A toy quadcopter of 115 g needs a guard on the outer side of each rotor, so that walls and furniture don't meet the blades. That makes 400,000 a year.

Datum: rotor axis, with z 0 at the body's seam. The propeller sweeps a radius of 70. Its tips run at z 24 to 27, and its lowest edge at z 19, about 19 from the axis.

The pod is round, radius 13. Its outboard side has a notch from z 0 to 3.4, open outward, reaching in to radius 11.5 and ±60° from the arm's direction. Behind it are two seats for 1.4 mm screws driven from above, 8.4 from the axis at ±24°; their undersides are at z 3.4.

The craft may be held by the rim: 3 N up or down, with no lasting bend. In a crash this part should give way before the body does. Children change it at home. Keep it light.

Giving way without splintering points to PP, injection moulded in one piece. A full ring would weigh far more, so the hoop spans 125°, on the side that meets walls.

The hoop has a radius of 75 about a point 7 mm outboard of the rotor. Its outer face is thus 82 mm from the axis in front and 78 at the ends, and at least 6 mm stay free beyond the blades. Drawn 1.6 mm thick at z 0, it is left by the draft on both faces with 1.3 mm at its lower edge and 1.2 at its top, and it tops out at about z 19, under the tips.

Three struts carry it, 3.2 mm wide and about 4.2 deep at the collar. With 3 N at the middle of the hoop and a single strut taking it all, 3 × 67 / 9 = 22 MPa, below PP's yield of about 30.

A curved tongue, ±58° wide, slides into the notch and takes the tilt. Two lugs on it reach under the screw seats. The struts swoop up to the hoop, and the mould parts along their underside.

CAD program (CadQuery, mm):

```python
"""Guard."""

import math
import cadquery as cq

WALL = 1.0
GAP = 0.15  # between mouldings
PILOT_D = 1.1
POD_R = 13
GUARD_SCREW_R = 8.4
GUARD_SCREW_ANGLE = 24
HOOP_U, HOOP_R, HOOP_T = 7, 75, 1.6  # the hoop's centre lies outboard of the axis
GUARD_ANGLE, STRUT_W, GUARD_EDGE_R, GUARD_DRAFT = 62.5, 3.2, 0.55, 0.6
GUARD_CORNER_R, GUARD_FLARE_R = 8, 6
COLLAR_R = 15
TONGUE_R = 11.8
TONGUE_ANGLE = 58
TONGUE_Z = 0.1
TONGUE_TOP = 3.4
LUG_D = 3.4
GUARD_UNDER = [(0, 0.2), (20, 0.4), (36, 1.4), (55, 4.3), (65, 7.9), (70, 11.2), (73, 13.3), (76, 14)]  # distance from the hoop's centre, height
GUARD_OVER = [(0, 4.5), (20, 4.5), (36, 4.9), (55, 7.4), (65, 11.7), (70, 16.1), (73, 18.6), (76, 19.3)]


def polar(radius, angle):
    return radius * math.cos(math.radians(angle)), radius * math.sin(math.radians(angle))


def peg(d, root, tip, draft):
    """A drafted boss or core pin: d across at the height root, narrower at tip."""
    height = tip - root
    end = d / 2 - height * math.tan(math.radians(draft))
    return cq.Workplane(obj=cq.Solid.makeCone(d / 2, end, height, cq.Vector(0, 0, root), cq.Vector(0, 0, 1)))


def meet(angle, offset, radius, middle=0):
    """The point beside a ray from the rotor's axis, by the offset, at the radius from (middle, 0)."""
    c, s = polar(1, angle)
    along = middle * c + math.sqrt(radius**2 - (offset + middle * s) ** 2)
    return along * c - offset * s, along * s + offset * c


def bearing(point, middle=0):
    return math.degrees(math.atan2(point[1], point[0] - middle))


def drafted(arcs, height, draft):
    """A plan of arcs (centre, radius, start, end) and the lines between them, which narrows by the draft toward the top."""
    wires = []
    for z in (0, height):
        inset = z * math.tan(math.radians(draft))
        path, here = cq.Workplane(origin=(0, 0, z)), None
        for (x, y), radius, start, end in arcs:
            r = radius - inset if end > start else radius + inset
            first, middle, last = [
                (x + polar(r, a)[0], y + polar(r, a)[1]) for a in (start, (start + end) / 2, end)
            ]
            if here is None:
                path = path.moveTo(*first)
            elif math.dist(here, first) > 1e-6:
                path = path.lineTo(*first)
            path, here = path.threePointArc(middle, last), last
        wires.append(path.close().val())
    return cq.Workplane(obj=cq.Solid.makeLoft(wires, True))


GUARD_SCREWS = [polar(GUARD_SCREW_R, side * GUARD_SCREW_ANGLE) for side in (1, -1)]


def outline_plan():
    """The outline."""
    r, apex_r = GUARD_CORNER_R, 5
    flank = GUARD_ANGLE + 90
    corner = meet(GUARD_ANGLE, STRUT_W / 2 - r, HOOP_R - r, HOOP_U)
    turn = bearing(corner, HOOP_U)
    apex = ((apex_r - STRUT_W / 2) / math.sin(math.radians(GUARD_ANGLE)), 0)
    return [
        ((HOOP_U, 0), HOOP_R, -turn, turn),
        (corner, r, turn, flank),
        (apex, apex_r, flank, 360 - flank),
        ((corner[0], -corner[1]), r, 360 - flank, 360 - turn),
    ]


def window_plan():
    """One window."""
    hoop, r, inner_r = HOOP_R - HOOP_T, GUARD_CORNER_R - 2, 2.5
    flank = GUARD_ANGLE + 90
    flare = meet(0, STRUT_W / 2 + GUARD_FLARE_R, hoop - GUARD_FLARE_R, HOOP_U)
    corner = meet(GUARD_ANGLE, -STRUT_W / 2 - r, hoop - r, HOOP_U)
    upper = meet(GUARD_ANGLE, -STRUT_W / 2 - inner_r, COLLAR_R + inner_r)
    lower = meet(0, STRUT_W / 2 + inner_r, COLLAR_R + inner_r)
    return [
        ((HOOP_U, 0), hoop, bearing(flare, HOOP_U), bearing(corner, HOOP_U)),
        (corner, r, bearing(corner, HOOP_U), flank),
        (upper, inner_r, flank, bearing(upper) + 180),
        ((0, 0), COLLAR_R, bearing(upper), bearing(lower)),
        (lower, inner_r, bearing(lower) + 180, 270),
        (flare, GUARD_FLARE_R, 270, bearing(flare, HOOP_U) + 360),
    ]


def guard_band(under, over):
    """All that lies between two profiles, turned about the hoop's centre."""
    level = [(1, 0), (1, 0)]
    return (
        cq.Workplane("XZ")
        .spline(under, tangents=level)
        .lineTo(*over[-1])
        .moveTo(*over[0])
        .spline(over, tangents=level)
        .moveTo(*under[0])
        .lineTo(*over[0])
        .wire()
        .revolve(360, (0, 0, 0), (0, 1, 0))
        .rotate((0, 0, 0), (0, 0, 1), 180)
        .translate((HOOP_U, 0, 0))
    )


def sector(inner, outer, angle):
    """Part of a ring, to the angle each side of +x."""
    ring = peg(2 * outer, TONGUE_Z, TONGUE_TOP, GUARD_DRAFT).cut(peg(2 * inner, TONGUE_Z, TONGUE_TOP, -GUARD_DRAFT))
    wedge = (
        cq.Workplane(origin=(0, 0, TONGUE_Z))
        .polyline([(0, 0), polar(2 * outer, -angle), (2 * outer, 0), polar(2 * outer, angle)])
        .close()
        .extrude(TONGUE_TOP - TONGUE_Z, taper=GUARD_DRAFT)
    )
    return ring.rotate((0, 0, 0), (0, 0, 1), 180).intersect(wedge)


def tongue():
    """What lies inside the pod: a curved tongue, and two lugs for the guard's own screws"""
    body = sector(TONGUE_R, POD_R + 3 * GAP, TONGUE_ANGLE)
    length = POD_R - GUARD_SCREW_R - WALL / 2
    neck = (
        cq.Workplane(origin=(GUARD_SCREW_R + length / 2, 0, TONGUE_Z))
        .rect(length, LUG_D - WALL)
        .extrude(TONGUE_TOP - TONGUE_Z, taper=GUARD_DRAFT)
    )
    lug = peg(LUG_D, TONGUE_Z, TONGUE_TOP, GUARD_DRAFT).translate((GUARD_SCREW_R, 0, 0)).union(neck)
    for side in (1, -1):
        body = body.union(lug.rotate((0, 0, 0), (0, 0, 1), side * GUARD_SCREW_ANGLE))
    return body


top = GUARD_OVER[-1][1] + 1
window = drafted(window_plan(), top, -GUARD_DRAFT)
guard = (
    drafted(outline_plan(), top, GUARD_DRAFT)
    .cut(window)
    .cut(window.mirror("XZ"))
    .intersect(guard_band(GUARD_UNDER, GUARD_OVER))
)
guard = guard.faces("%REVOLUTION").faces(">Z").edges().fillet(GUARD_EDGE_R)
guard = guard.cut(cq.Workplane().cylinder(2 * top, POD_R + GAP))
guard = guard.union(tongue())
for x, y in GUARD_SCREWS:
    guard = guard.cut(peg(PILOT_D - 0.1, TONGUE_Z, TONGUE_TOP, -0.5).translate((x, y, 0)))

result = guard
```
